- Hangs a magnetic guide sensor and a tag reader under the floor plate of an indoor delivery robot that follows magnetic tape.
- Datum: the point on the steel plate's underside straight above the guide sensor's centre. It is 122 mm above the floor. The plate has an M4 thread 70 mm to each side of it.
- Guide sensor: 120 wide, 28 long, 19 deep, 110 g, with two M3 threads 60 apart across its top. Its underside must be 25 mm above the floor, so its top is 78 below the datum.
- Tag reader: 70 wide, 50 long, 16 deep, 60 g, with two M3 threads 50 apart. Its centre is 43 behind the datum, its top level with the other sensor's.
- The tape's field must reach the guide sensor undisturbed.
- It is fitted from below with both sensors already on it.
- 150 a year.

The tape's field rules out steel near the sensor, so this is 2 mm aluminium 5052-H32, laser-cut and bent. The load is only 170 g.

The shape is a hat turned upside down: a strip 28 mm wide with a floor, two walls and two brims. It is 78 mm high, which sets the sensor's height without shims. The brims reach 160 mm overall and have 4.5 mm holes at 70 mm each side. The guide sensor ends at 60 mm, so a hex key passes beside it from below.

A tongue 70 mm wide runs back from the floor for the reader and stops 10 mm past its screws. The reader overhangs the end by 15 mm, which its 60 g allows. As both sensors hang from one flat face, they sit level with each other. Their screws pass through 3.4 mm holes.

The part in build123d (millimetres):

```python
"""Sensor bracket. Aluminium, so that the tape's field reaches the guide sensor undisturbed.

z = 0 is the underside of its floor, where the sensors hang; the brief's datum is at (0, -112, 78), and the robot's front is toward -y.
"""

from build123d import *

CLEAR = {3: 3.4, 4: 4.5, 5: 5.5, 6: 6.6, 8: 9}
DECK = 2
CHASSIS_Z = 122
GUIDE, GUIDE_Y, GUIDE_HOLES = (120, 28, 19), -112, 60
READER, READER_Y, READER_HOLES = (70, 50, 16), -69, 50
SENSOR_Z, SENSOR_SCREWS = 44, [(-70, GUIDE_Y), (70, GUIDE_Y)]  # underside of the sensor bracket
BRACKET_SPANS = (110, 160)  # between the middles of its walls, and over its brims


def about(centre, spots):
    return [(centre[0] + x, centre[1] + y) for x, y in spots]


def pair(span):
    return [(-span / 2, 0), (span / 2, 0)]


def folded(points, thickness, radius):
    """The section of a folded sheet whose middle runs through points."""
    with BuildSketch() as section:
        with BuildLine():
            FilletPolyline(*points, radius=radius + thickness / 2)
        trace(line_width=thickness)
    return section.sketch


top, wall, brim = CHASSIS_Z - SENSOR_Z - DECK / 2, BRACKET_SPANS[0] / 2, BRACKET_SPANS[1] / 2
with BuildPart() as bracket:
    with BuildSketch(Plane.XZ.offset(-GUIDE_Y)):
        add(folded([(-brim, top), (-wall, top), (-wall, DECK / 2), (wall, DECK / 2), (wall, top), (brim, top)], DECK, DECK))
    extrude(amount=GUIDE[1] / 2, both=True)
    with BuildSketch():
        with Locations((0, GUIDE_Y)):
            RectangleRounded(READER[0], READER_Y - GUIDE_Y + 10, 5, align=(Align.CENTER, Align.MIN))
    extrude(amount=DECK)
    with BuildSketch():
        with Locations(*SENSOR_SCREWS):
            Circle(CLEAR[4] / 2)
        with Locations(*about((0, GUIDE_Y), pair(GUIDE_HOLES)), *about((0, READER_Y), pair(READER_HOLES))):
            Circle(CLEAR[3] / 2)
    extrude(amount=CHASSIS_Z, mode=Mode.SUBTRACT)

result = bracket.part
```
